Needed: 200,000 a year of a coloured heel cover for a toy robot's right boot, the half that faces the left foot. It also stops the robot from falling on its back.

Measure from the axle of the boot's driven wheel: x back, y up, z inboard from the boot's seam.

- The floor is at y = -10. The wheel has a radius of 10 mm.
- The boot's heel ends at x = 13.3, with its sole at y = -4.5. The cover is fixed to this skin for good.
- The boot's opening for wheel and gear case reaches back to x = 10.8, up to y = -1 and in to z = 9.2. It must stay free.
- A boot screw with a 4.2 mm head lies at (5.1, 14). It must be reachable, and the boot must still open at its seam.
- With its arms down the robot tips backwards at about 11 degrees. The heel has to meet the floor by 8 degrees, with up to 3.5 N on it.
- Level floor clearance: at least 1.4 mm.

Behind the wheel's opening there is little heel left to stand on. The skid uses it: a flat from x = 10.8 to 12.9, 1.6 mm above the floor and 6 mm wide from the seam. As the robot leans back round its wheel, the rear edge meets the floor at about 7.4 degrees, inside the 8 allowed. Behind it the skid slopes up.

The cover is a 1.2 mm ABS shell that follows the heel, injection moulded in its own colour and cemented with a 0.08 mm gap. It stops at the boot's seam, so the boot can be opened.

The screw lies close to the cover's upper edge. A closed hole would leave a strip under 0.8 mm wide there, which fills badly and breaks. The hole is therefore a notch, about 5 mm wide and open to the edge. The mould's parting follows the heel's curve, and the notch needs no side action.

CAD program (CadQuery, mm):

```python
"""Right heel cap inner. The origin lies on the floor at the boot's seam, 24.5 ahead of the driven wheel's axle and 10 below it; x runs back, y up and z inboard."""

import math
import cadquery as cq

DRAFT = 1.2
RIB_DRAFT = 1.0
SKIN_DRAFT = 2.0
SHUT_DRAFT = 3.0
TRIM, BOND = 1.2, 0.08  # thickness of the turquoise trim, and its cement line
ABOVE, BELOW = 40, -1  # heights that clear every half shell
WELL_D = 4.8
SPIGOT, WELL_FLOOR = 0.8, 1.5
SEAT = SPIGOT + WELL_FLOOR
FOOT = [(3, -36, 35.3, 20.8, 18, 2.6), (9, -38.8, 37.8, 23.3, 20.3, 2.6), (16, -38.3, 37, 22.2, 19.8, 2.6), (22, -37.2, 35.3, 20.5, 18.8, 2.6),
        (28, -34.3, 31, 17.8, 16.8, 2.5), (33, -28.5, 22, 13.5, 12.6, 2.3), (35.6, -21, 12, 7, 6.6, 2.2), (36.3, -14, 2, 2.6, 2.6, 2.1)]
FOOT_EGG, SOLE_Y = 0.08, 5.5
HEEL_CAP = [(15, 0), (44, 0), (44, 27.5), (29, 27.5, 8), (18.5, 20, 12), (15.3, 10, 10)]
SKID_Y, SKID_HALF = 1.6, 6
HEEL_SKID = [(34.6, SKID_Y), (37.4, SKID_Y), (39.2, 4.4), (38.6, 8), (34.6, 8)]
BOOT_SCREWS = [(1, 84), (-2.6, 48), (-31, 13), (29.6, 24)]
MODULE = 0.5
PINION_TEETH = 12
IDLER_TEETH = 28
WHEEL_TEETH = 24
WHEEL_D = 20
WHEEL_AT, WORM_WHEEL_AT = (24.5, WHEEL_D / 2), (9, 25.5)
TYRE_ROOM = 0.8
CASE_WALL = 1.4
CASE_INSIDE = 7.6


def tan(degrees):
    return math.tan(math.radians(degrees))


def polar(centre, radius, degrees):
    return centre[0] + radius * math.cos(math.radians(degrees)), centre[1] + radius * math.sin(math.radians(degrees))


def bearing(a, b):
    return math.degrees(math.atan2(b[1] - a[1], b[0] - a[0]))


def even(rows, count):
    """Rows at even steps, on smooth curves through the given ones."""
    steps = [math.hypot(b[0] - a[0], max(abs(v - u) for u, v in zip(a[1:4], b[1:4]))) for a, b in zip(rows, rows[1:])]
    rates = [[(v - u) / h for u, v in zip(a, b)] for a, b, h in zip(rows, rows[1:], steps)]
    inner = [[(p * k + q * h) / (h + k) for p, q in zip(a, b)] for a, b, h, k in zip(rates, rates[1:], steps, steps[1:])]
    slopes = [[2 * r - s for r, s in zip(rates[0], inner[0])], *inner, [2 * r - s for r, s in zip(rates[-1], inner[-1])]]
    out = []
    for i in range(count):
        s, k = i * sum(steps) / (count - 1), 0
        while k < len(steps) - 1 and s > steps[k]:
            s, k = s - steps[k], k + 1
        t, h = s / steps[k], steps[k]
        out.append([(1 + 2 * t) * (1 - t) ** 2 * a + t * (1 - t) ** 2 * h * p + t * t * (3 - 2 * t) * b + t * t * (t - 1) * h * q
                    for a, b, p, q in zip(rows[k], rows[k + 1], slopes[k], slopes[k + 1])])
    return out


def arch(y, x0, x1, depth, fullness, slope, egg, spans=16, fine=600):
    """Evenly spaced points over one half section, and its two directions at the parting. egg widens the toe and squares the heel."""
    middle, half = (x0 + x1) / 2, (x1 - x0) / 2
    lean, curve = min(slope * depth, half / 2), []
    for k in range(fine + 1):
        c, s = math.cos(k * math.pi / fine), math.sin(k * math.pi / fine)
        n = fullness + 12 * egg * (c > 0)
        r = (abs(c) ** n + abs(s) ** n) ** (-1 / n)
        curve.append(cq.Vector(middle + (half - lean * r * s) * r * c, y, depth * r * s * (1 - egg * r * c)))
    run = [0]
    for a, b in zip(curve, curve[1:]):
        run.append(run[-1] + (b - a).Length)
    points, i = [curve[0]], 0
    for k in range(1, spans):
        s = run[-1] * k / spans
        while run[i + 1] <= s:
            i += 1
        points.append(curve[i] + (curve[i + 1] - curve[i]) * ((s - run[i]) / (run[i + 1] - run[i])))
    points.append(curve[-1])
    return points, [cq.Vector(-lean, 0, way * depth).normalized() for way in (1, -1)]


def body(rows, inset=0.0, egg=0.0):
    """The inner half of a sculpted body, lofted through its rows and a little past the parting. inset moves its skin in, or out if negative."""
    count = min(2 * len(rows), 18)
    rows = even([(y, x0, x1, inner, fullness) for y, x0, x1, _, inner, fullness in rows], count)
    near = [(max(k - 1, 0), min(k + 1, count - 1)) for k in range(count)]
    steep = [min(math.hypot(1, max(abs(rows[b][i] - rows[a][i]) for i in (1, 2)) / (rows[b][0] - rows[a][0])), 4) for a, b in near]
    arches = [arch(*row, tan(SKIN_DRAFT) * s, egg) for row, s in zip(rows, steep)]
    wires = []
    for k, (a, b) in enumerate(near):
        points, ways = arches[k]
        tangents = [ways[0], *(q - p for p, q in zip(points, points[2:])), ways[1]]
        points = [p - (v - u).cross(t).normalized() * inset for p, u, v, t in zip(points, arches[a][0], arches[b][0], tangents)]
        if k in (0, count - 1):
            level = sum(p.y for p in points) / len(points)
            points = [cq.Vector(p.x, level, p.z) for p in points]
        ways = [ways[0] * (points[1] - points[0]).Length, ways[1] * (points[-1] - points[-2]).Length]
        points = [points[0] - ways[0], *points, points[-1] + ways[1]]
        top = cq.Edge.makeSpline(points, tangents=ways, parameters=list(range(len(points))), scale=False)
        wires.append(cq.Wire.assembleEdges([top, cq.Edge.makeLine(points[-1], points[0])]))
    return cq.Workplane(obj=cq.Solid.makeLoft(wires))


def box(x0, x1, y0, y1, radius=0):
    return [(x0, y0, radius), (x1, y0, radius), (x1, y1, radius), (x0, y1, radius)]


def outline(corners, inset=0.0, z=0.0):
    """The closed line through the corners, moved in by inset."""
    points, turns = [cq.Vector(c[0], c[1], z) for c in corners], []
    for k, corner in enumerate(corners):
        a, b = (points[k] - points[k - 1]).normalized(), (points[(k + 1) % len(points)] - points[k]).normalized()
        angle, inward = math.atan2(a.cross(b).z, a.dot(b)), cq.Vector(0, 0, 1).cross(a + b).normalized()
        tip = points[k] + inward * (inset / math.cos(angle / 2))
        if len(corner) > 2 and corner[2]:
            radius = max(corner[2] - math.copysign(1, angle) * inset, 0.1)
            leg, rise = radius * abs(math.tan(angle / 2)), math.copysign(radius / math.cos(angle / 2) - radius, angle)
            turns.append([tip - a * leg, tip + inward * rise, tip + b * leg])
        else:
            turns.append([tip])
    edges = []
    for turn, following in zip(turns, [*turns[1:], turns[0]]):
        if len(turn) > 1:
            edges.append(cq.Edge.makeThreePointArc(*turn))
        edges.append(cq.Edge.makeLine(turn[-1], following[0]))
    return cq.Wire.assembleEdges(edges)


def prism(corners, z0=BELOW, z1=ABOVE, inset=0.0, draft=DRAFT):
    """An outline raised from z0 to z1. It narrows upward by draft, and has its size at the parting, or at z0 above it."""
    true_at = max(z0, 0)
    return cq.Workplane(obj=cq.Solid.makeLoft([outline(corners, inset + (z - true_at) * tan(draft), z) for z in (z0, z1)], True))


def foot(inset):
    return body(FOOT, inset, FOOT_EGG).intersect(prism(box(-60, 60, SOLE_Y, 60), -12, 30, inset))


def sole_notch():
    """Opening for the wheel in its gear case."""
    return prism(box(IDLER_AT[0] - 6.5, WHEEL_AT[0] + WHEEL_D / 2 + TYRE_ROOM, 0, SOLE_Y + 3.5), BELOW, CASE_INSIDE + CASE_WALL + 0.2, draft=SHUT_DRAFT)


def heel_notch():
    """The heel screw's well, opened to the cap's edge."""
    radius = WELL_D / 2 + 0.05
    return (
        prism(box(-radius, radius, -radius, 8, radius - 0.1), SEAT, draft=-RIB_DRAFT)
        .rotate((0, 0, 0), (0, 0, 1), 35)
        .translate((*BOOT_SCREWS[3], 0))
    )


def heel_cap():
    return (
        foot(-BOND - TRIM)
        .intersect(prism(HEEL_CAP, 0, 28, draft=RIB_DRAFT))
        .union(prism(HEEL_SKID, 0, SKID_HALF, draft=SKIN_DRAFT))
        .cut(foot(-BOND))
        .cut(sole_notch())
        .cut(heel_notch())
    )


def apart(a, b):
    return MODULE * (a + b) / 2


def idler_place():
    near, far, span = apart(PINION_TEETH, IDLER_TEETH), apart(IDLER_TEETH, WHEEL_TEETH), math.dist(WORM_WHEEL_AT, WHEEL_AT)
    return polar(WORM_WHEEL_AT, near, bearing(WORM_WHEEL_AT, WHEEL_AT) - math.degrees(math.acos((near ** 2 + span ** 2 - far ** 2) / (2 * near * span))))


IDLER_AT = idler_place()

result = heel_cap()
```
